Everything in the rover's camera head hangs on this one piece, which nods about a fixed 8 mm spindle, 45° up and 60° down. Five a year, dry rooms.

Use the tilt axis as datum, with positive figures ahead of it and up.

- Bearings: two flanged ones, 8 x 16 x 5, with an 18 x 1.1 flange.
- Tilt servo, on the inner side: M3 screws at -14 and +34, each at heights ±5.
- Camera plate: stands upright across the front at +40, with M3 screws at heights ±13.
- Side cover, on the outer side: M3 screws at +23, heights ±14.
- Head shell: 33 mm above and below the axis, and rounded to that radius behind it.

The head weighs 0.3 kg, and its centre lies about 32 mm to the inner side of this piece. A hard landing triples the weight. The camera picture shows any wobble.

The head hangs beside its support, so the two bearings must resist a tipping moment. I put both in one plate, flanges outward, and make it 10 mm thick. That leaves 2.2 mm between them and sets their centres 7.2 mm apart. At landing, the moment puts 9 N x 32 / 7.2 = 40 N on each bearing. The inner one also takes half of the 9 N itself, so it carries about 45 N, which is little.

Both share one 15.99 mm seat reamed straight through, so they are in line without a second set-up. Each end has a lead-in.

The outline is laser-cut from 6061: a 19 mm radius round the axis, running forward 38 mm high to a flat end at 40 mm. It stays well inside the shell.

The thickness pays again at that end, where two M3 holes, 7 mm deep, enter the edge for the camera plate. Servo and cover screw into threads through the plate, so the head needs no further frame on this side.

CAD program (build123d, mm):

```python
"""Tilt plate. The origin lies on the tilt axis: x points to the head's rear, y up, and z from the outer face to the inner."""

import math
from collections import namedtuple
from functools import cache
from build123d import *

PITCH = {2: 0.4, 3: 0.5, 4: 0.7, 5: 0.8, 6: 1, 8: 1.25, 22: 1}
CLEARANCE = {2: 2.4, 3: 3.4, 4: 4.5, 5: 5.5}
SUNK_HEAD = 2.24                   # ISO 10642 head, times the thread
LEAD_IN = 0.3
NIP = 0.01                         # comes off the seat of a bearing or a dowel
Race = namedtuple("Race", "bore outside width flange flange_t inner")
F688 = Race(8, 16, 5, 18, 1.1, 10.6)
SERVO_ROWS, SERVO_COLUMN = (-14, 34), 5          # lug holes, 48 x 10
X = Vector(1, 0, 0)
Z = Vector(0, 0, 1)
Bore = namedtuple("Bore", "kind d at along depth through")


def across(kind, d, points, thickness, below=False):
    """Holes through a plate that lies on z = 0. kind: "plain", "clear", "sunk", "tap" or "ream"; d is the thread for clear, sunk and tap."""
    return [Bore(kind, d, Vector(x, y, 0 if below else thickness), Z if below else -Z, thickness, True) for x, y in points]


def blind(kind, d, points, along, depth):
    return [Bore(kind, d, Vector(p), Vector(along), depth, False) for p in points]


def drill_size(hole):
    """The drill that goes in first."""
    if hole.kind == "tap":
        return round(hole.d - PITCH[hole.d], 1)
    if hole.kind in ("ream", "mouth"):
        return round(hole.d - (0.2 if hole.d < 9 else 0.3), 1)
    return hole.d if hole.kind == "plain" else CLEARANCE[hole.d]


def drill_depth(hole):
    """To the end of the drill's full diameter: a blind tap needs three pitches more, a reamer a millimetre."""
    return hole.depth + (0 if hole.through else {"tap": 3 * PITCH.get(hole.d, 0), "ream": 1}.get(hole.kind, 0))


def mouth_size(hole):
    return {"sunk": SUNK_HEAD * hole.d, "ream": hole.d + 2 * LEAD_IN, "mouth": hole.d + 2 * LEAD_IN}.get(hole.kind)


def far_mouths(seats):
    """Lead-ins at the other ends of seats that take a bearing from each side."""
    return [Bore("mouth", seat.d, seat.at + seat.along * seat.depth, -seat.along, 1, True) for seat in seats]


def cut_holes(holes):
    """Cuts a table of holes in the piece that is being built."""
    tools = []
    for hole in holes:
        r = (hole.d if hole.kind in ("tap", "ream", "mouth") else drill_size(hole)) / 2
        core, mouth, deep = drill_size(hole) / 2, (mouth_size(hole) or 2 * r) / 2, drill_depth(hole)
        points = [(0, 0), (mouth, 0), (r, mouth - r), (r, hole.depth)]
        points += [(0, deep)] if hole.through else [(core, hole.depth), (core, deep), (0, deep + core / math.tan(math.radians(59)))]
        section = Face(Wire.make_polygon([(a, 0, b) for a, b in dict.fromkeys(points)]))
        tools.append(Plane(hole.at, z_dir=hole.along) * Solid.revolve(section, 360, Axis.Z))
    add(tools, mode=Mode.SUBTRACT)


SERVO_HOLES = [(x, y) for y in SERVO_ROWS for x in (-SERVO_COLUMN, SERVO_COLUMN)]
HEAD_PLATE_T, HEAD_PLATE_R, HEAD_PLATE_FRONT = 10, 19, -40               # two F688 sit in it, 2.2 mm apart
CHEEK_SCREWS, CAMERA_PLATE_SCREWS = [(-23, -14), (-23, 14)], (-13, 13)
SPINDLE_SEATS = across("ream", F688.outside - NIP, [(0, 0)], HEAD_PLATE_T)
HEAD_BLOCK_HOLES = [*across("tap", 3, CHEEK_SCREWS, HEAD_PLATE_T), *blind("tap", 3, [(HEAD_PLATE_FRONT, z, HEAD_PLATE_T / 2) for z in CAMERA_PLATE_SCREWS], X, 7)]
HEAD_PLATE_HOLES = [*HEAD_BLOCK_HOLES, *SPINDLE_SEATS, *far_mouths(SPINDLE_SEATS), *across("tap", 3, [(-y, x) for x, y in SERVO_HOLES], HEAD_PLATE_T)]


@cache
def make_tilt_plate():
    with BuildPart() as plate:
        with BuildSketch():
            Circle(HEAD_PLATE_R)
            Rectangle(-HEAD_PLATE_FRONT, 2 * HEAD_PLATE_R, align=(Align.MAX, Align.CENTER))
        extrude(amount=HEAD_PLATE_T)
        cut_holes(HEAD_PLATE_HOLES)
    return plate.part


result = make_tilt_plate()
```
